Two horizontal rails frame a wall of four air filters, one below the lower pair and one above the upper pair. I'd like one part for both places.

The rail fits between posts 2,240 mm apart, in a filter frame 60 mm deep. From its left end, the filter openings are centred at 545 and 1,695 mm. The front trims have M4 screws 510 mm either side of each centre, 10 mm from the opening's edge. The filter cells are screwed on from behind with M5, at each centre and 380 mm either side of it. As the cells rest 3 mm low, these screws lie 23 mm from the edge on the lower rail and 17 mm on the upper.

A 60 mm upright joins both rails at mid-length. It carries the middle of four loader tracks, at worst 2,600 N. The rear faces a plenum, whose air has yet to pass the filters. A 2 mm steel sheet lies between rails and cells, with holes there only for the cells' screws. Order quantity: 40 a year.

One part in two places means that every screw row is provided twice. The rail is 60 x 60 mm S235 box tube, sawn to 2,240 mm and enamelled with the frame.

The front wall has eight M4 threads, in rows 10 and 50 mm above the underside. The rear wall has twelve M5 threads, in rows at 17 and 37 mm. The lower rail uses the upper rows and the upper rail the lower ones. The rear rows aren't symmetrical, because the cells sit 3 mm low in both places. Half the threads stay idle, which costs less than keeping two kinds of rail apart. The sheet covers the idle ones at the rear.

The 3 mm wall gives M4 about four turns and M5 nearly four, so both filters and trims come off without nuts in a closed tube.

If one rail took the whole 2,600 N on free ends, the moment would be 2,600 x 2.24 / 4 = 1,456 N·m. Over about 12,000 mm³ that is 121 N/mm², about half the steel's yield, and in fact two rails share it.

The model, in FreeCAD:

```python
"""Filter rail."""

import FreeCAD as App
import Part
from FreeCAD import Vector

BOX_WALL = 3  # frame tube
STATION_L = 2440
MIDDLE = STATION_L / 2
FILTER_BOX = 60
FILTER_POST_W = 100
FILTER_BAY_W = 1090
FILTER_PLAY = 3  # of the cells in their welded bays
FILTER_SCREW_IN = 20
FILTER_SCREW_XS = (-380, 0, 380)
FILTER_XS = [MIDDLE + s * (FILTER_BAY_W + FILTER_BOX) / 2 for s in (-1, 1)]
TRIM_SCREW_XS, TRIM_SCREW_IN = (-510, 510), 10


def holes(d, span, spots):
    """Cylinders along y over span; spots are the other two coordinates, in the order x, z."""
    return [Part.makeCylinder(d / 2, span[1] - span[0], Vector(x, span[0], z), Vector(0, 1, 0)) for x, z in spots]


def rounded_bar(length, w, h, radius, corner=Vector(0, 0, 0)):
    """Bar along x with its four long edges rounded."""
    bar = Part.makeBox(length, w, h, corner)
    long_edges = [e for e in bar.Edges if e.BoundBox.XLength > length / 2]
    return bar.makeFillet(radius, long_edges)


def box_tube(size, wall=BOX_WALL):
    length, w, h = size
    outer = rounded_bar(length, w, h, 1.5 * wall)
    inner = rounded_bar(length, w - 2 * wall, h - 2 * wall, 0.5 * wall, Vector(0, wall, wall))
    return outer.cut(inner)


def filter_threads(middles):
    """For the trims in front and the cells behind."""
    trims = holes(4, (0, BOX_WALL), [(m + x, z) for m in middles for x in TRIM_SCREW_XS for z in (TRIM_SCREW_IN, FILTER_BOX - TRIM_SCREW_IN)])
    cells = holes(5, (FILTER_BOX - BOX_WALL, FILTER_BOX), [(m + x, z - FILTER_PLAY) for m in middles for x in FILTER_SCREW_XS for z in (FILTER_SCREW_IN, FILTER_BOX - FILTER_SCREW_IN)])
    return trims + cells


rail = box_tube((STATION_L - 2 * FILTER_POST_W, FILTER_BOX, FILTER_BOX))
rail = rail.cut(filter_threads([x - FILTER_POST_W for x in FILTER_XS]))

result = rail
Part.show(result)
```
